- Holds the front caster wheel of a 4 kg floor robot and swivels freely.
- Datum: the swivel axis at floor level, z up.
- Well in the chassis: Ø41, open below. The fork bears up against a flat ring, Ø13.6, at z 26.1. In its middle is a socket Ø9.3, 6.2 mm deep.
- Steel stem: Ø5, put in from below. Its head, Ø8 × 1.2, seats at z 23.5, and a clip above the chassis keeps it in.
- Wheel: Ø22, 14 mm wide at its hub, on a plain pin 3 × 20 mm, knurled over the last 2 mm of one end, at z 11.
- Worst load: the robot set down on its nose, 40 N, upward or sideways at the wheel.
- Hair, grit and wet floors.
- 200,000 a year.

A caster follows only if its wheel trails the swivel axis. Here the axle lies 6 mm behind it. The wheel's edge then swings on a 17 to 18 mm radius, inside the 20.5 mm of the well.

Glass-filled nylon is stiff, but how its fibres wear the ABS chassis needs a test. A 9 mm hub turns in the socket and takes the knocks, so the steel stem only has to keep the fork from dropping out.

At the plate the two cheeks are 3 mm thick and 14.4 mm apart. Their draft opens the gap to 14.6 mm at the pin, which leaves the wheel 0.3 mm a side. Even if one cheek took a whole sideways knock of 40 N at floor level, 23.5 mm below the plate, it would see 40 × 23.5 / 30 = 31 MPa, which is low for this nylon.

Round the top plate runs a thin skirt, 39 mm across, 1 mm clear of the well. Two slides in the mould form the pin's holes, 2.97 mm wide. Moulding tolerance can use up that 0.03 mm of grip, so the pin goes in plain end first and its knurl bites into the second cheek. The pin stays put and the wheel turns on it.

The model, in FreeCAD:

```python
"""Caster fork."""

from math import acos, degrees, radians, tan

import FreeCAD as App
import Part
from FreeCAD import Vector

DRAFT = 0.5
LEAN = 1
CASTER_D = 22
CASTER_TRAIL = 6
CASTER_TOP = 26


def link(p, d, q, e=None):
    """The outline round two circles: d across at p, e across at q."""
    p, q, a, b = Vector(0, *p), Vector(0, *q), d / 2, (e or d) / 2
    along = (q - p).normalize()
    spread = degrees(acos((a - b) / (q - p).Length))
    left = App.Rotation(Vector(1, 0, 0), spread).multVec(along)
    right = App.Rotation(Vector(1, 0, 0), -spread).multVec(along)
    return Part.Face(Part.Wire([
        Part.LineSegment(p + right * a, q + right * b).toShape(),
        Part.Arc(q + right * b, q + along * b, q + left * b).toShape(),
        Part.LineSegment(q + left * b, p + left * a).toShape(),
        Part.Arc(p + left * a, p - along * a, p + right * a).toShape(),
    ]))


def drafted_disc(d, start, end, draft):
    """A round prism, d across at start, that narrows toward end."""
    height = abs(end - start)
    return Part.makeCone(d / 2, d / 2 - height * tan(radians(draft)), height,
                         Vector(0, 0, start), Vector(0, 0, end - start))


fork = drafted_disc(39, CASTER_TOP, 13, LEAN)
fork = fork.cut(drafted_disc(35.4, 13, CASTER_TOP - 2.5, LEAN))

# The cheeks thin downward and are trimmed to y = -8 .. 12
top, bottom = CASTER_TOP - 1, 5
inset = (top - bottom) * tan(radians(DRAFT))
slab = Part.Face(Part.makePolygon([
    Vector(7.2, -8, top),
    Vector(10.2, -8, top),
    Vector(10.2 - inset, -8, bottom),
    Vector(7.2 + inset, -8, bottom),
    Vector(7.2, -8, top),
])).extrude(Vector(0, 20, 0))
side = link((CASTER_TRAIL, CASTER_D / 2), 9, (2, CASTER_TOP - 6), 22)
cheek = side.extrude(Vector(20, 0, 0)).common(slab)
other_cheek = cheek.mirror(Vector(0, 0, 0), Vector(1, 0, 0))

boss = drafted_disc(9, CASTER_TOP, CASTER_TOP + 6, LEAN)  # turns in the chassis and takes the knocks
fork = fork.multiFuse([cheek, other_cheek, boss]).removeSplitter()

fork = fork.cut(Part.makeCylinder(4.97 / 2, 9, Vector(0, 0, CASTER_TOP - 3)))
fork = fork.cut(Part.makeCylinder(2.97 / 2, 22, Vector(-11, CASTER_TRAIL, CASTER_D / 2), Vector(1, 0, 0)))

result = fork.removeSplitter()
Part.show(result)
```
